- Closes a motor's outer end, carries the rotor's floating bearing and lets the wires out.
- Datum: the housing's end face, z outward; angles about the shaft.
- Housing: 86 mm bore, 108 mm outside, four M4 threads on a 98 mm circle from 15°.
- Long motor screws, M4 × 100, run on the same circle from 0° to threads that begin at z = −90.
- Bearing: 15 × 32 × 9 mm from z = 14, with a 1.2 mm spring washer outside it.
- Speed encoder outside: 8 mm shaft, two M3 on 48 mm, foot at z = 26.
- Sensor board: two M3 screws at 29.4 mm radius, 53° and 117°, with 10 mm spacers ending at z = 14. Its plug ends at z = 12, radius 29 mm, 85°.
- Other leads: 5 mm at radius 34, 28°; thermistors at 33, −45°; three phases sideways at 150°.
- Dust outside. 300 a year.

I turn this from 6061, with the spigot and bearing seat in one chucking, and paint it black. An 80 mm hollow, 17 mm deep from the spigot's end, houses the board.

The bearing slides in its bore with 0.015 mm play on the spring washer, so the shaft can lengthen as it warms. A 1.8 mm lip holds the washer.

The long screws decide one depth. With heads sunk 24 mm they seat at z = 2 and reach 8 mm into their threads. The 2 mm left under each head is backed by the housing. The housing's own screws need only 4.5 mm.

The plug ends 2 mm short of the floor, too little to bend five wires. A pocket 16 mm across and 9 mm deep behind it gives them room.

Three 8 mm holes take grommets for the small leads. The phases leave through an M16 × 1.5 gland on a spot-faced flat at the side, clear of the encoder.

The part in CadQuery (millimetres):

```python
"""Rear shield. z points outward as in the brief, but the housing's end face, the brief's z = 0, lies at z = 132 here."""

import math
import cadquery as cq

SLIP = 0.04  # play of a spigot, off the shaft
EASY = 0.015  # play of a bearing ring that stands still under its load
MOUTH_BREAK = 0.3
POINT = 140  # drill point
PITCH = {3: 0.5, 4: 0.7, 5: 0.8, 6: 1.0, 8: 1.25}
CLEARANCE = {3: 3.4, 4: 4.5, 5: 5.5, 6: 6.6, 8: 9.0}
COUNTERBORE = {4: 8.0, 5: 9.5, 6: 11.0, 8: 14.5}


def polar(radius, angle):
    return radius * math.cos(math.radians(angle)), radius * math.sin(math.radians(angle))


def bolt_circle(diameter, count, start=0):
    return [polar(diameter / 2, start + 360 * k / count) for k in range(count)]


TETHER_PCD = 48
TETHER_SCREWS = bolt_circle(TETHER_PCD, 2)
MOTOR_PCD, MOTOR_HEAD = 98, 24
MOTOR_SCREWS = bolt_circle(MOTOR_PCD, 4)  # from the rear face through the whole motor, which comes off as one
MOTOR_D = 108
MOTOR_JOINT = 132
MOTOR_END = 158
STATOR_D = 86
REAR_BEARING_X = 146
WAVE_H = 1.2  # the rear bearing floats on a wave washer
REAR_FLOOR = REAR_BEARING_X + 9 + WAVE_H
TIE_SCREWS, TIE_HEAD = bolt_circle(MOTOR_PCD, 4, 15), 4.5
GLAND_X = 145
GLAND_ANGLE = 150
PORT_FLAT, PORT_FLAT_D = 52.5, 23
BOARD_ANGLE = 85
BOARD_SCREWS, BOARD_SOCKET_R = [(25, side * 15.5) for side in (-1, 1)], 29
PLUG_ROOM_D, PLUG_ROOM = 16, 9  # a pocket behind the Hall plug, in which its five wires gather
BUSH_D = 8
BUSHES = {"hall": polar(BOARD_SOCKET_R, BOARD_ANGLE), "bond": polar(34, 28), "thermistor": polar(33, -45)}
REAR_SHIELD = [(80, MOTOR_JOINT - 3, 0.3), (STATOR_D - SLIP, MOTOR_JOINT - 3, 0.5), (STATOR_D - SLIP, MOTOR_JOINT), (MOTOR_D, MOTOR_JOINT, 0.3),
               (MOTOR_D, MOTOR_END, 1), (24, MOTOR_END, 0.3), (24, REAR_FLOOR), (32 + EASY, REAR_FLOOR),
               (32 + EASY, REAR_BEARING_X, 0.5), (80, REAR_BEARING_X)]
BOARD_POSTS = [polar(math.hypot(x, y), BOARD_ANGLE + math.degrees(math.atan2(y, x))) for x, y in BOARD_SCREWS]


def half_section(section):
    """The outline through (diameter, z) corners; a third number chamfers the corner."""
    points = []
    for k, (d, z, *edge) in enumerate(section):
        corner = cq.Vector(d / 2, z)
        if edge:
            for near in (section[k - 1], section[(k + 1) % len(section)]):
                side = cq.Vector(near[0] / 2, near[1]) - corner
                points.append(corner + side.normalized() * edge[0])
        else:
            points.append(corner)
    return cq.Workplane("XZ").polyline(points).close()


def hole_cutter(kind, d, way, depth, head=0, pitch=None, edge=0):
    """One hole of a pattern, from z = 0 up or down; a thread is plain, at its major diameter."""
    if kind == "counterbored":
        wall = [(COUNTERBORE[d], 0), (COUNTERBORE[d], head), (CLEARANCE[d], head), (CLEARANCE[d], depth)]
    else:
        wall = [(d, 0), (d, depth)]
    if edge:
        wall[:1] = [(wall[0][0] + 2 * edge, 0), (wall[0][0], edge)]
    floor = depth
    if kind == "tapped":
        pitch = pitch or PITCH[d]
        core = round(d - pitch + 0.01, 1)
        core_depth = depth + 3 * pitch  # how deep the drill goes under a blind thread
        wall += [(core, depth), (core, core_depth)]
        floor = core_depth + core / 2 / math.tan(math.radians(POINT / 2))
    section = [(width, way * z) for width, z in [(0, 0), *wall, (0, floor)]]
    return half_section(section).revolve(360, (0, 0), (0, 1)).val()


def pattern(cutter, at, z):
    """The cutter at every spot of a hole pattern."""
    return cq.Workplane("XY", origin=(0, 0, z)).pushPoints(at).eachpoint(lambda loc: cutter.moved(loc), True)


def radial(angle, z, radius=0):
    """The plane square to a radius, its normal pointing outward and its x along the axis."""
    return cq.Plane(origin=(*polar(radius, angle), z), xDir=(0, 0, 1), normal=(*polar(1, angle), 0))


tie_hole = hole_cutter("counterbored", 4, -1, MOTOR_END - MOTOR_JOINT, TIE_HEAD, edge=MOUTH_BREAK)
motor_hole = hole_cutter("counterbored", 4, -1, MOTOR_END - MOTOR_JOINT, MOTOR_HEAD, edge=MOUTH_BREAK)
tether_hole = hole_cutter("tapped", 3, -1, 7)
bush_hole = hole_cutter("drilled", BUSH_D, -1, MOTOR_END - REAR_BEARING_X, edge=MOUTH_BREAK)
board_hole = hole_cutter("tapped", 3, 1, 6)
plug_room = hole_cutter("drilled", PLUG_ROOM_D, 1, PLUG_ROOM)
gland_hole = hole_cutter("tapped", 16, -1, 16, pitch=1.5)

port = radial(GLAND_ANGLE, GLAND_X, PORT_FLAT)
shield = (
    half_section(REAR_SHIELD)
    .revolve(360, (0, 0), (0, 1))
    .cut(pattern(tie_hole, TIE_SCREWS, MOTOR_END))
    .cut(pattern(motor_hole, MOTOR_SCREWS, MOTOR_END))
    .cut(pattern(tether_hole, TETHER_SCREWS, MOTOR_END))
    .cut(pattern(bush_hole, list(BUSHES.values()), MOTOR_END))
    .cut(pattern(board_hole, BOARD_POSTS, REAR_BEARING_X))
    .cut(pattern(plug_room, [BUSHES["hall"]], REAR_BEARING_X))
    .cut(cq.Workplane(port).circle(PORT_FLAT_D / 2).extrude(5))
    .cut(cq.Workplane(obj=gland_hole.moved(port.location)))
)

result = shield
```
